If the lifting gear lets go on the move, the pod must land on something. From each end of the bay a plate slides under it; you design that plate. Two per vehicle, 600 a year.

Measure x from the bay wall's face, negative into the bay, y from the plate's middle, z from the vehicle's underside. A pod 390 mm wide has its side at x −64 and its underside at z 14. Reach at least 10 mm under it. The housing's floor is at z 8. The plate is carried by a yoke with its flat underside at z 12, covering x 9 to 37 and y ±82. The yoke draws back 80 mm, and the plate must then be clear of the bay. The wall's window is 208 mm wide.

Two 15 mm plastic pads stand on the plate at x −55, y ±62, and limit the pod's sway.

If the hoist fails, the gripper, about 5 kg, comes down with the 15 kg pod. Half of both is 98 N; the 2 mm drop nearly triples it, so take 280 N. Clean room.

Between floor and pod there are 6 mm. I use 3 mm for the plate and leave 1 mm below it and 2 mm above, so it slides without touching either.

It reaches to x −77, which is 13 mm under the pod. Drawn back 80 mm, its tip stands at x 3, behind the wall's face.

The load decides the alloy. The plate has a window 32 × 116 mm, and beside it two strips 24 mm wide carry everything. 280 N acts about 74 mm from the window's end: 20.7 N m on 48 × 3² / 6 = 72 mm³ is 288 MPa. Ordinary 5052 sheet yields at about 190 and would stay bent; 7075-T6 yields at about 500.

A flat shape needs no bending, which suits this hard alloy. It is cut from 3 mm sheet and countersunk. The outline is 114 × 164 mm with 10 mm corners, and eight 5 mm holes lie near the tip.

All six M3 screws, four to the yoke and two to the pads, are countersunk from below, because only 1 mm separates the plate from the floor.

The part in build123d (millimetres):

```python
"""Catch plate."""

from functools import cache
from itertools import product as combinations
from typing import NamedTuple
from build123d import *

X, Y, Z = Vector(1, 0, 0), Vector(0, 1, 0), Vector(0, 0, 1)
CUT = Mode.SUBTRACT
PANEL = 3
CATCH_REACH, CATCH_HALF, CATCH_Z = 77, 82, 9
YOKE_X = 23
CLEAR = {3: 3.4, 4: 4.5, 5: 5.5, 6: 6.6, 8: 9}
COUNTERBORE = {3: 6.5, 4: 8, 5: 10, 6: 11}


def pm(v):
    return -v, v


def grid(*axes):
    """Every point with one of the given x, y and z."""
    return list(combinations(*(a if isinstance(a, (tuple, list)) else (a,) for a in axes)))


def on(at, z=Z, x=None):
    """The place at a point whose own z and x point the given ways."""
    return Location(Plane(origin=at, x_dir=x if x is not None else (Y if abs(z.X) > 0.9 else X - z * z.X), z_dir=z))


def span(v):
    return sorted(v) if isinstance(v, tuple) else pm(v)


def block(x, y, z, r=0, along=Axis.Z, mode=Mode.ADD):
    """A pad or pocket between limits (one number: to each side), with its corners rounded along one axis."""
    limits = [span(v) for v in (x, y, z)]
    with BuildPart(mode=Mode.PRIVATE) as pad:
        with Locations(tuple((a + b) / 2 for a, b in limits)):
            Box(*(b - a for a, b in limits))
        if r:
            fillet(pad.edges().filter_by(along), r)
    add(pad.part, mode=mode)


def boss(d, z, at=((0, 0, 0),), way=Z, mode=Mode.ADD):
    """Round bosses from z[0] to z[1] along the way, at points or places."""
    with Locations(*[(p if isinstance(p, Location) else on(p, way)) * Pos(0, 0, sum(z) / 2) for p in at]):
        Cylinder(d / 2, abs(z[1] - z[0]), mode=mode)


def bore(d, z, at=((0, 0, 0),), way=Z):
    boss(d, z, at, way, CUT)


class Screws(NamedTuple):
    """A set of like screws. It gives the holes of both pieces, and the screws' places."""
    kind: str
    size: int
    length: float
    grip: float  # from under the head to the thread
    seats: list
    sink: float = 0  # depth of the counterbore
    through: bool = False
    black: bool = False

    def at(self, *places):
        return self._replace(seats=[place * seat for place in places for seat in self.seats])

    def seen_from(self, place):
        return self.at(place.inverse())

    def turned(self, degrees):
        return self._replace(seats=[seat * Rot(0, 0, degrees) for seat in self.seats])


def screws(kind, size, length, grip, points, way, **words):
    """way is where the shanks point: a direction, or a function of the point."""
    return Screws(kind, size, length, grip, [on(p, -(way(p) if callable(way) else way)) for p in points], **words)


def drilled(*sets):
    """Clearance holes, counterbores and countersinks."""
    for s in sets:
        bore(CLEAR[s.size], (-s.grip, 0), s.seats)
        if s.sink:
            bore(COUNTERBORE[s.size], (0, s.sink), s.seats)
        if s.kind == SUNK:
            with Locations(*s.seats):
                Cone(s.size / 2, 1.12 * s.size, 0.62 * s.size, align=(Align.CENTER, Align.CENTER, Align.MAX), mode=CUT)


SUNK = "Countersunk screw"
CATCH_SCREWS = screws(SUNK, 3, 10, PANEL, grid(YOKE_X, (*pm(58), *pm(74)), CATCH_Z), Z)
SWAY_PADS = grid(-55, pm(62), CATCH_Z + PANEL)
SWAY_SCREWS = screws(SUNK, 3, 10, PANEL, [(x, y, CATCH_Z) for x, y, _ in SWAY_PADS], Z)


@cache
def make_catch_plate():
    z = (CATCH_Z, CATCH_Z + PANEL)
    with BuildPart() as p:
        block((-CATCH_REACH, YOKE_X + 14), CATCH_HALF, z, 10)
        block((-28, 4), 58, z, 6, mode=CUT)
        bore(5, z, grid((-66, -42), (-40, -20, 20, 40), 0))
        drilled(CATCH_SCREWS, SWAY_SCREWS)
    return p.part


result = make_catch_plate()
```
